- Houses the control electronics of an outdoor tracked machine. Contents weigh under 1 kg.
- Datum: middle of the underside; x to the rear, y to the left as seen from the front, z up.
- Below: four M6 rubber mounts at x -30 and 44, y ±62.
- Inside: a 90 x 110 mm board centred at x 8, fixed at ±40 and ±50 from its centre; a 74 x 44 x 24 mm converter; and a 62 x 20 x 16 mm tilt switch that must lie level. The last two each have two M5 threads 50 mm apart.
- Front: five sockets for 22 mm holes, with 30 mm collars, reaching 16 mm inside.
- Top: removable lid on a foam gasket, with M4 screws at x ±40, y ±105.
- Room, from the datum: 79 ahead, 86 behind, 131 to each side, 107 up. With the deck down, the lift cylinder, 50 mm thick and over the middle, leaves less ahead of x -30: only 91 up at x -59. The 79 ahead is to an oil tank with its underside at z 48; the sockets' plugs, 26 mm thick and reaching to x -98, must pass below it.
- Rain, mud spray, vibration. 150 a year.

I fold the box from one laser-cut blank of 1.52 mm DC01, 118 x 190 mm and 72 mm high. At this number a folded box needs no tool of its own. The width comes from the front: five sockets at 36 mm pitch leave 6 mm between collars. The length lets the board clear the backs of the sockets.

The two sides end in 17 mm outward flanges, which hold the lid's screws outside the sealed space. The sheet is too thin to tap for them, so the flanges have holes for pressed-in M4 nuts. The front and rear walls have no flanges, which keeps the folding simple.

Each corner is left open by about 3.5 mm, so that the folds do not collide, and is filled with sealant after coating. The converter hangs on the left wall and the tilt switch lies on the floor beside the board. Powder coating protects the steel.

The model, in FreeCAD:

```python
"""Box. Two sides with outward flanges, and two plain ends, of which the front one carries the sockets."""

import math

import FreeCAD as App
import Part
from FreeCAD import Vector

SIDES = (-1, 1)  # right, left
T_BOX = 1.52
CUT_PLAY = 0.3  # of a laser-cut hole round what passes through it
CLEAR = {3: 3.4, 4: 4.5, 5: 5.5, 6: 6.6, 8: 9, 10: 11}
CLINCH = {4: (5.4, 7.9), 5: (6.4, 8.7)}  # self-clinching nuts: hole, body
BOX = (118, 190, 72)
BOX_FLANGE = 17
MOUNT_XS = (-30, 44)
MOUNT_Y = 62
MOUNT_PLACES = [(x, s * MOUNT_Y) for x in MOUNT_XS for s in SIDES]
LID_PLACES = [(a * 40, b * 105) for a in SIDES for b in SIDES]
SOCKET_YS = [36 * k for k in range(-2, 3)]
SOCKET_Z = 30
POWER_BOLTS = 50
CONVERTER_Z = 44
TILT_Y = -80
BOARD_X = 8
BOARD_HOLES = [(a * 40, b * 50) for a in SIDES for b in SIDES]
SWITCH_THREAD = 22


def folded(points, thickness, radius):
    """Section of a sheet folded at right angles, in the xy plane: points run along its outer face, with the metal on their left."""
    corners = [Vector(px, py, 0) for px, py in points]
    ways = [(b - a).normalize() for a, b in zip(corners, corners[1:])]
    lefts = [Vector(-w.y, w.x, 0) * thickness for w in ways]
    inner = [p + a + b for p, a, b in zip(corners, [Vector()] + lefts, lefts + [Vector()])]
    corner_radii, inner_radii = [0], [0]
    for before, after in zip(ways, ways[1:]):
        turns_left = before.cross(after).z > 0
        corner_radii.append(radius + thickness * turns_left)
        inner_radii.append(radius + thickness * (not turns_left))
    outline = corners + inner[::-1]
    radii = corner_radii + [0] + [0] + inner_radii[::-1]

    edges = []
    last = outline[-1]
    for k, (p, r) in enumerate(zip(outline, radii)):
        back = (outline[k - 1] - p).normalize()
        ahead = (outline[(k + 1) % len(outline)] - p).normalize()
        start, end = p + back * r, p + ahead * r
        edges.append(Part.LineSegment(last, start).toShape())
        if r:
            middle = p + (back + ahead) * (r * (1 - math.sqrt(0.5)))
            edges.append(Part.Arc(start, middle, end).toShape())
        last = end
    return Part.Face(Part.Wire(edges))


TILT_HOLES = [(BOARD_X + s * POWER_BOLTS / 2, TILT_Y) for s in SIDES]
STANDOFF_PLACES = [(BOARD_X + x, y) for x, y in BOARD_HOLES]
STANDOFF_D, BOX_CORNER = 4.2, 2 * T_BOX + 0.5

x, y, high = BOX[0] / 2, BOX[1] / 2, BOX[2]

# Sides with their flanges: section in the yz plane
half = x - BOX_CORNER
section = folded([(-y - BOX_FLANGE, high - T_BOX), (-y, high - T_BOX), (-y, 0), (y, 0), (y, high - T_BOX), (y + BOX_FLANGE, high - T_BOX)], T_BOX, T_BOX)
section.Placement = App.Placement(Vector(-half, 0, 0), App.Rotation(Vector(1, 1, 1), 120))
sides = section.extrude(Vector(2 * half, 0, 0))

# Ends: section in the xz plane
half = y - BOX_CORNER
section = folded([(-x, high), (-x, 0), (x, 0), (x, high)], T_BOX, T_BOX)
section.Placement = App.Placement(Vector(0, half, 0), App.Rotation(Vector(1, 0, 0), 90))
ends = section.extrude(Vector(0, -2 * half, 0))

box = sides.fuse(ends).removeSplitter()

holes = []
for places, diameter in ((MOUNT_PLACES, CLEAR[6]), (TILT_HOLES, CLEAR[5]), (STANDOFF_PLACES, STANDOFF_D)):
    for u, v in places:
        holes.append(Part.makeCylinder(diameter / 2, 3 * T_BOX, Vector(u, v, -T_BOX)))
for u, v in LID_PLACES:
    holes.append(Part.makeCylinder(CLINCH[4][0] / 2, 3 * T_BOX, Vector(u, v, high - 2 * T_BOX)))
for v in SOCKET_YS:
    holes.append(Part.makeCylinder((SWITCH_THREAD + CUT_PLAY) / 2, 3 * T_BOX, Vector(-x - T_BOX, v, SOCKET_Z), Vector(1, 0, 0)))  # 22 mm panel holes
for s in SIDES:
    holes.append(Part.makeCylinder(CLEAR[5] / 2, 3 * T_BOX, Vector(BOARD_X + s * POWER_BOLTS / 2, y + T_BOX, CONVERTER_Z), Vector(0, -1, 0)))

result = box.cut(holes)
Part.show(result)
```
